Position switches on a valve are worked by this upright shaft, which turns 90 degrees with the actuator below. Heights are from the joint between the switch box's base and lid. The actuator's shaft has a slot 4 mm wide from -42 to -38 mm. The box's base has a bush of 10 mm bore from -27.5 to -17.5 mm and ends at -28 mm; the lid has a 10 mm bore from 11 to 19 mm. Both passages must keep out hose water. Two cam carriers of 10.1 mm bore are held by 2 mm cross pins, square to the slot, at -12.5 and 8.5 mm. An indicator with two flats 8 mm apart, at right angles to the slot, sits on top, from 23 to 31 mm. The shaft must stay put endways, and carries only the switches' light load. Yearly number: 3,000.

Water and fit matter here, since the load is slight. I turn the shaft from 303 stainless bar, which machines freely and does not rust under its seals, then mill the ends and drill the pin holes.

It is 9.95 mm in diameter, for 0.05 mm of play in both bores, and runs from -41.7 to 31 mm. The lower end is a tang 3.9 mm thick and 4 mm high, which stops 0.3 mm above the slot's floor so that the shaft never stands on the actuator.

Two grooves with 7 mm roots, one inside the bush and one inside the lid's bore, hold O-rings of 1.8 mm cord, squeezed 17%.

Two narrower grooves take clips, one above the bush and one just under the base, and these hold the shaft endways. The top 8 mm has two flats 8 mm apart for the indicator.

The model, in OpenSCAD:

```openscad
// Switch shaft.

$fn = 96;
eps = 0.01;

SIDES = [-1, 1];
PLAY = 0.05;
RING_GROOVE = 2.15;
BARREL_H = 50;
PINION_TOP = BARREL_H + 20;
SLOT = 4;
BRACKET_H = 30;
BASE_H = 28;
SPINDLE_D = 10;
SPINDLE_TOP = 31;
SPINDLE_FLAT = 4;
SPINDLE_FLAT_L = 8;
HUB_TOP = -17.5;
SPINDLE_BOTTOM = PINION_TOP - BARREL_H - BRACKET_H - BASE_H - SLOT + 0.3;
// root diameter, height and width of each groove
SPINDLE_GROOVES = [
    [7, -24, RING_GROOVE],
    [7, 14, RING_GROOVE],
    [8, HUB_TOP, 1.1],
    [8, -BASE_H - 1.3, 1.1]
];
TRIP_Z = -2;
CAM_PIN_D = 2;
CAM_PIN_Z = 10.5;

// A shaft from z = bottom to z = top, chamfered at both ends.
module shaft(d, bottom, top, edge = 0.4) {
    rotate_extrude()
        polygon([
            [0, bottom],
            [d / 2 - edge, bottom],
            [d / 2, bottom + edge],
            [d / 2, top - edge],
            [d / 2 - edge, top],
            [0, top]
        ]);
}

module ring(bore, outside, height, z = 0) {
    translate([0, 0, z])
        rotate_extrude()
            translate([bore / 2, 0])
                square([(outside - bore) / 2, height]);
}

difference() {
    shaft(SPINDLE_D - PLAY, SPINDLE_BOTTOM, SPINDLE_TOP);

    for (g = SPINDLE_GROOVES)
        ring(g[0], g[0] + 12, g[2], g[1]);

    // Tongue at the lower end
    for (s = SIDES)
        translate([0, s * (5 + (SLOT - 0.1) / 2), SPINDLE_BOTTOM + (SLOT - eps) / 2])
            cube([20, 10, SLOT + eps], center = true);

    // Flats on the shaft's end
    for (s = SIDES)
        translate([s * (SPINDLE_FLAT + 10), 0, SPINDLE_TOP - SPINDLE_FLAT_L + 20])
            cube([20, 40, 40], center = true);

    // Cam pin holes
    for (s = SIDES)
        translate([0, SPINDLE_D / 2, TRIP_Z + s * CAM_PIN_Z])
            rotate([90, 0, 0])
                cylinder(d = CAM_PIN_D, h = SPINDLE_D + 1);
}
```
